Needed: the base of a robot gripper, which joins the gripper's body to a round adapter on the arm and comes off with three screws from outside.

All heights are from the arm's tool face, z = 0.
- Adapter: a spigot of 61.96 mm from z = 20 to 33, above a shoulder 70 mm across. It has three radial M4 threads at 0°, 120° and 240°, z = 26.5.
- Gripper body: a flat end at z = 48, 56 × 42 mm, with four M3 threads 7 mm deep at x = ±21, y = ±13. It can't be screwed from the finger side.
- The outside should run on flush from the adapter.
- Load: if the fingers jam, the arm's last joint turns with 28 Nm.
- Yearly number: 100.

The body can only be screwed on from the arm's side, so the part is a cup: its floor takes those screws from inside, and its rim then slips over the adapter. It is turned from 6061-T6, drilled and anodised black.

The bore is 62 mm, a close slip fit on the spigot, and the outside is 70 mm to match the shoulder. That leaves a 4 mm wall. Three radial M4 screws hold it. At 28 Nm each carries 28 / (3 × 0.031) = 301 N, which presses on the wall with 301 / (4 × 4) = 19 MPa.

The floor is 5 mm thick, from z = 43 to 48. An M3 × 10 screw leaves 5 mm for the body's thread. Between the spigot's end and the floor are 10 mm, ample for the 3 mm heads. The outer edge has a 2 mm chamfer, and the floor has a 22 mm hole in its middle.

The model, in CadQuery:

```python
"""Gripper cup."""

import cadquery as cq

CLEAR = {2: 2.4, 2.5: 2.9, 3: 3.4, 4: 4.5, 5: 5.5, 6: 6.6, 8: 9}  # ISO 273 clearance holes
LEAD_IN = 0.5
GRIP_D = 70
GRIP_PLATE = 20
GRIP_SPIGOT = 33
GRIP_SPIGOT_D = 62
GRIP_BASE = 48
GRIP_WALL = 5
BASE_SCREWS, CUP_SCREWS = [(x, y) for x in (-21, 21) for y in (-13, 13)], (0, 120, 240)

CUP_SCREW_Z = (GRIP_PLATE + GRIP_SPIGOT) / 2

bore, floor = GRIP_SPIGOT_D / 2, GRIP_BASE - GRIP_WALL

part = (
    cq.Workplane("XZ")
    .polyline([
        (bore, GRIP_PLATE + LEAD_IN),
        (bore + LEAD_IN, GRIP_PLATE),
        (GRIP_D / 2, GRIP_PLATE),
        (GRIP_D / 2, GRIP_BASE - 2),
        (GRIP_D / 2 - 2, GRIP_BASE),
        (11, GRIP_BASE),
        (11, floor),
        (bore, floor),
    ])
    .close()
    .revolve(360, (0, 0), (0, 1))
)

base_holes = (
    cq.Workplane("XY", origin=(0, 0, floor))
    .pushPoints(BASE_SCREWS)
    .circle(CLEAR[3] / 2)
    .extrude(GRIP_WALL)
)
part = part.cut(base_holes)

cup_hole = (
    cq.Workplane("YZ", origin=(bore - 2, 0, CUP_SCREW_Z))
    .circle(CLEAR[4] / 2)
    .extrude(GRIP_D / 2 - bore + 4)
)
for angle in CUP_SCREWS:
    part = part.cut(cup_hole.rotate((0, 0, 0), (0, 0, 1), angle))

result = part
```
